Inner end of a drone's folding arm. It swings from level to 90° upward in a bracket on the body.

Datum: arm axis, below the pivot; x outward, z up.
- 10 mm pivot at (0,7), across the arm.
- Bracket cheeks 37 mm apart, reaching 44 mm round the pivot; a 2 mm thrust washer goes inside each.
- The bracket's upright face at x = -13 must stop the arm at both ends of its swing.
- A lock pin's bush, 17 mm outside, is pressed in across the arm at (26.1,-12.3).
- The arm tube, 35 mm square inside, starts at x = 48. It has an M5 clearance hole underneath at x = 75.
- Four 5 mm leads and two 2.4 mm ones enter from the body below the pivot, bend round a 25 mm roller on it, 21.7 mm wide, and go on into the tube.
- Full thrust: 275 N m upward; 8.5 kN on the bush.
- Outdoors, pesticide. 800 yearly.

High forces meet in a small space with a cable channel through the middle, so I mill this from 7075-T6 and anodise it.

The body is 32.7 mm wide between the cheeks, which leaves 0.3 mm of side play with both washers. A 22 mm channel for leads and roller splits it into two ears of 5.35 mm. The bush bears on them with 8,500 / (2 x 5.35 x 17) = 47 MPa.

The pivot lies 13 mm from the back face and 13 mm from the top. So the back stops the level arm and the top stops the raised one, on the same bracket face. A 14 mm radius on the corner between them rolls past without fouling.

Outward, a 34.7 mm square plug reaches 45 mm into the tube and leaves 0.15 mm a side for epoxy. An M5 screw from below backs up the bond, and a 22 mm bore lets the leads through.

The part in build123d (millimetres):

```python
"""Root knuckle."""

import math
from build123d import *

def tan(degrees):
    return math.tan(math.radians(degrees))


UP = (Align.CENTER, Align.CENTER, Align.MIN)
DOWN = (Align.CENTER, Align.CENTER, Align.MAX)
SIDES = (1, -1)
PIVOT_UP = 7
GAP = 50
HEEL = -13
HEEL_R = 14
CHEEK_ROOM = 45
CHEEK_GAP = 37
PIVOT_D = 10
ROLLER_ROOM = 20
LOCK_X, LOCK_UP = 26, -12.5  # through the knuckle of a level arm, under the heel of a raised one
LOCK_DRAW = 0.2
BUSH_D = 17
EARS_DOWN, EARS_END = 25, 36
CHANNEL_W, CHANNEL_END, KNUCKLE_WEB, CHANNEL_R = 22, 41, 4.5, 6.5
THRUST = 2
SIDE_PLAY = 0.3
EARS_W = CHEEK_GAP - 2 * THRUST - SIDE_PLAY
ARM_START = 48
ARM = 40
PLUG = 34.7
PLUG_L = 45
PLUG_CORNER = 2
PLUG_LEAD = 0.8
PLUG_SCREW_IN = 27


def turned(points):
    """A solid of revolution about z from its (radius, z) outline."""
    with BuildPart() as solid:
        with BuildSketch(Plane.XZ):
            Polygon(*points, align=None)
        revolve(axis=Axis.Z)
    return solid.part


def bored(at, along, d, depth):
    """A drilled hole with its 140 degree point."""
    return Plane(at, z_dir=along) * turned([(0, 0), (d / 2, 0), (d / 2, depth), (0, depth + d / 2 / tan(70))])


OUTWARD = Rot(-90, 0, 0)  # z to +y
BUSH_AT = Vector(LOCK_X, 0, LOCK_UP) + Vector(PIVOT_UP - LOCK_UP, 0, LOCK_X).normalized() * LOCK_DRAW  # off centre the way that the arm lifts


def plug(x, way):
    """The square end that is bonded into the arm tube."""
    with BuildPart() as end:
        with BuildSketch(Plane.YZ.offset(x)):
            RectangleRounded(PLUG, PLUG, PLUG_CORNER)
        extrude(amount=way * PLUG_L)
        chamfer(end.faces().sort_by(Axis.X)[-1 if way > 0 else 0].edges(), PLUG_LEAD)
    return end.part


def knuckle_side():
    with BuildSketch() as side:
        Polygon((HEEL, -EARS_DOWN), (EARS_END, -EARS_DOWN), (ARM_START, -ARM / 2), (ARM_START, ARM / 2), (HEEL, ARM / 2), align=None)
        fillet(side.vertices().group_by(Axis.X)[0].sort_by(Axis.Y)[-1], HEEL_R)
    return side.sketch


with BuildPart() as knuckle:
    extrude(Plane.XZ * knuckle_side(), ARM / 2, both=True)
    with Locations(*[Pos(0, s * EARS_W / 2, PIVOT_UP) * Rot(-90 * s, 0, 0) for s in SIDES]):  # room for the cheeks
        Cylinder(CHEEK_ROOM, ARM, align=UP, mode=Mode.SUBTRACT)
    add(plug(ARM_START, 1))
    with BuildSketch(Plane.XY.offset(ARM / 2 - KNUCKLE_WEB)):  # the leads bend in this channel
        RectangleRounded(2 * CHANNEL_END, CHANNEL_W, CHANNEL_R)
    extrude(amount=-GAP, mode=Mode.SUBTRACT)
    with BuildSketch():  # room for the roller
        RectangleRounded(2 * ROLLER_ROOM, CHANNEL_W, CHANNEL_R)
    extrude(amount=ARM, mode=Mode.SUBTRACT)
    add(bored((ARM_START + PLUG_L, 0, 0), (-1, 0, 0), CHANNEL_W, PLUG_L + ARM_START - CHANNEL_END + CHANNEL_R), mode=Mode.SUBTRACT)
    for centre, d in (((0, 0, PIVOT_UP), PIVOT_D), (BUSH_AT, BUSH_D)):
        with Locations(Pos(centre) * OUTWARD):
            Hole(d / 2)
    with Locations((ARM_START + PLUG_SCREW_IN, 0, 0)):
        Cylinder(5 / 2, ARM, align=DOWN, mode=Mode.SUBTRACT)  # M5

result = knuckle.part
```
